The lower tube of a training arm gets a soft coloured marker, 207 mm above the shoulder axis. The tube is plain aluminium, 22 mm outside, and runs straight through it.

- It must stay where it is put, with no tool and no mark on the tube, yet be movable by hand.
- A patch of the tube's front, at least 6 mm wide and 12 mm high, must stay visible through it.
- People will knock against it, so nothing hard or sharp.
- When the arm folds, a second 22 mm tube passes with its axis 46 mm to the right.

It is wiped with mild disinfectant. We need 120 a year.

Soft, wipeable and self-holding points to silicone. It is pressed in a simple two-part mould round a loose pin, which suits 120 a year.

The bore is 21.7 mm on a 22 mm tube. That stretch of 0.3 mm grips without glue, and still lets a hand push the collar along.

Outside it is 36 mm across and 34 mm long, a wall of about 7 mm, thick enough to cushion a knock. Both ends are rounded to 6 mm. The passing tube comes no nearer than 35 mm from the axis, so at 18 mm radius the collar is well clear.

The view of the tube is an upright slot, 7 × 14 mm with round ends, through the front wall only. The mould's front half forms it, and the back stays whole to keep the grip.

The part in CadQuery (millimetres):

```python
"""Collar. Its middle is the origin, 207 mm up the tube from the shoulder axis; z runs up the tube, and the front looks toward -y."""

import cadquery as cq

PLAY = 0.3
TUBE_D = 22
COLLAR_D = 36
COLLAR_L = 34
COLLAR_EDGE = 6
COLLAR_WINDOW = (14, 7)


window = cq.Workplane("XZ").slot2D(*COLLAR_WINDOW, angle=90).extrude(COLLAR_D)

collar = (
    cq.Workplane("XY")
    .cylinder(COLLAR_L, COLLAR_D / 2)
    .edges("%CIRCLE")
    .fillet(COLLAR_EDGE)
    .faces(">Z")
    .workplane()
    .hole(TUBE_D - PLAY)  # stretched on to the tube
    .cut(window)
)

result = collar
```
